- Corrects the last imbalance of a satellite that is spun at 50 rpm. Technicians cut each one to suit at the balancing table.
- Full mass before trimming: at least 0.25 kg.
- Seat: flat outer wall with two M5 threaded inserts, 90 mm apart on a vertical line. The datum is midway between them.
- Room: an insulating blanket hangs 14 mm off the wall, and must not touch weight or screw heads (5 mm high).
- It must not disturb the magnetic sensing and control more than it has to.
- Launch at 6 g; vacuum afterwards, with no coating that could flake.
- Sixteen a year, and spares.

Thickness is the tight limit: 14 mm less a 5 mm screw head leaves 9 mm. A flat bar of 50 × 6 mm keeps 3 mm free under the blanket.

Stainless steel 304 is nearly three times as dense as aluminium, needs no coating, and is only weakly magnetic. At 120 mm long the bar weighs 50 × 6 × 120 mm³ × 8 g/cm³ = 0.29 kg, which covers the 0.25 kg asked.

It is sawn from stock, because it will be sawn again. Two 5.5 mm holes, 90 mm apart, leave 15 mm beyond each centre, and the bar is 50 mm wide. Metal can come off the ends or the long edges while both screws still hold.

At 6 g the bar pulls with 17 N, which two M5 screws hardly notice.

CAD program (FreeCAD, mm):

```python
"""Trim weight. z points up, and the origin is in the middle of the bar's lower end. The wall lies at y = -3, and the brief's datum at (0, -3, 60)."""

import FreeCAD as App
import Part
from FreeCAD import Vector

SOUTH = Vector(0, -1, 0)
CLEAR = {3: 3.4, 4: 4.5, 5: 5.5, 6: 6.6}  # ISO 273 medium


def either(size):
    return (-size, size)


TRIM_W, TRIM_L, TRIM_T, TRIM_SCREW = 50, 120, 6, 45

bar = Part.makeBox(TRIM_W, TRIM_T, TRIM_L, Vector(-TRIM_W / 2, -TRIM_T / 2, 0))
bores = [
    Part.makeCylinder(CLEAR[5] / 2, TRIM_T + 2, Vector(0, TRIM_T / 2 + 1, TRIM_L / 2 + z), SOUTH)
    for z in either(TRIM_SCREW)
]

result = bar.cut(bores)
Part.show(result)
```
